Grippers of up to 60 kg are bolted to the last turning part of a robot, to the pattern ISO 9409-1-100-6-M8: six M8 on a 100 mm circle, a 63 mm centring bore and an 8 mm pin hole. Design that part, for 300 robots a year. The wrist's output face is the datum. It has twelve M5 threads on a 50 mm circle and is 80 mm in outside diameter; the tool face must lie 30 mm in front. A fixed cap, 132 mm across, ends 3 mm behind the datum. From the side a fixed zero gauge points at the axis, 11 mm in front of the datum, with its tip resting 56 mm from the axis. Peak torque is 280 N m. Tools are changed often.

Frequent tool changes wear threads and the centring bore, so I choose steel: C45, turned from both sides, drilled on the mill and blackened, which hardly changes the fits.

At the back, an 80 mm recess 2 mm deep centres the flange on the output and still clears the fixed cap by 1 mm. Twelve M5 screws go in from the front, inside the 63 mm bore. At about 10 kN each and a friction of 0.15 they hold 12 × 10 × 0.15 × 25 = 450 N m. Their heads end 1 mm below the bore's floor, so a tool's spigot can use the full 7 mm depth.

The rim is 120 mm in diameter, where the standard has 125, so tools must centre in the bore. Behind it runs a groove 8 mm wide, down to 110 mm, with the zero notch in its floor. The gauge's tip rests 1 mm off that floor.

The M8 threads are 11 mm deep, and their drillings end before the groove.

The model, in CadQuery:

```python
"""Tool flange."""

import math
import cadquery as cq

PITCH = {8: 1.25}
FLANGE_X = 170
NOSE_OUT = 68
NOSE_OUT_D = 80
NOSE_OUT_PCD = 50
A6_SEAT = 72
TOOL_D, TOOL_PCD, TOOL_BORE = 120, 100, 63  # circle and bore to ISO 9409-1-100-6-M8, whose rim is 125


def polar(r, angle):
    return (r * math.cos(math.radians(angle)), r * math.sin(math.radians(angle)))


def zero_notch(body, at):
    """The cone that a gauge's probe drops into when its axis stands at zero."""
    return body.copyWorkplane(cq.Workplane("YZ", origin=at)).cskHole(2, 5, 90, depth=3)


TOOL_T = FLANGE_X - A6_SEAT - NOSE_OUT
TOOL_OUTSIDE = [(TOOL_D / 2 - 3, -2), (TOOL_D / 2 - 2, -1), (TOOL_D / 2 - 2, 7), (TOOL_D / 2 - 5, 7), (TOOL_D / 2 - 5, 15), (TOOL_D / 2, 15), (TOOL_D / 2, TOOL_T - 1), (TOOL_D / 2 - 1, TOOL_T)]
TOOL_FRONT = [(TOOL_BORE / 2 + 0.5, TOOL_T), (TOOL_BORE / 2, TOOL_T - 0.5), (TOOL_BORE / 2, TOOL_T - 7), (0, TOOL_T - 7)]
TOOL_BACK = [(0, 0), (NOSE_OUT_D / 2, 0), (NOSE_OUT_D / 2, -1.5), (NOSE_OUT_D / 2 + 0.5, -2)]

flange = (
    cq.Workplane("XZ")
    .polyline(TOOL_OUTSIDE + TOOL_FRONT + TOOL_BACK)
    .close()
    .revolve(360, (0, 0, 0), (0, 1, 0))
)

# screws, with their heads sunk to 17 above the back
flange = (
    flange.copyWorkplane(cq.Workplane("XY", origin=(0, 0, TOOL_T - 7)))
    .polarArray(NOSE_OUT_PCD / 2, 0, 360, 12)
    .cboreHole(5.5, 9.5, TOOL_T - 7 - 17)
)

# tool threads: M8, 11 deep, with the tap drill two pitches deeper
front = cq.Workplane("XY", origin=(0, 0, TOOL_T))
flange = (
    flange.copyWorkplane(front)
    .polarArray(TOOL_PCD / 2, 15, 360, 6)
    .cboreHole(round(8 - PITCH[8] + 0.01, 1), 8, 11, depth=11 + 2 * PITCH[8])
)

# tool pin
flange = flange.copyWorkplane(front).pushPoints([polar(TOOL_PCD / 2, 45)]).hole(8, 9)

flange = zero_notch(flange, (TOOL_D / 2 - 5, 0, 11))

result = flange
```
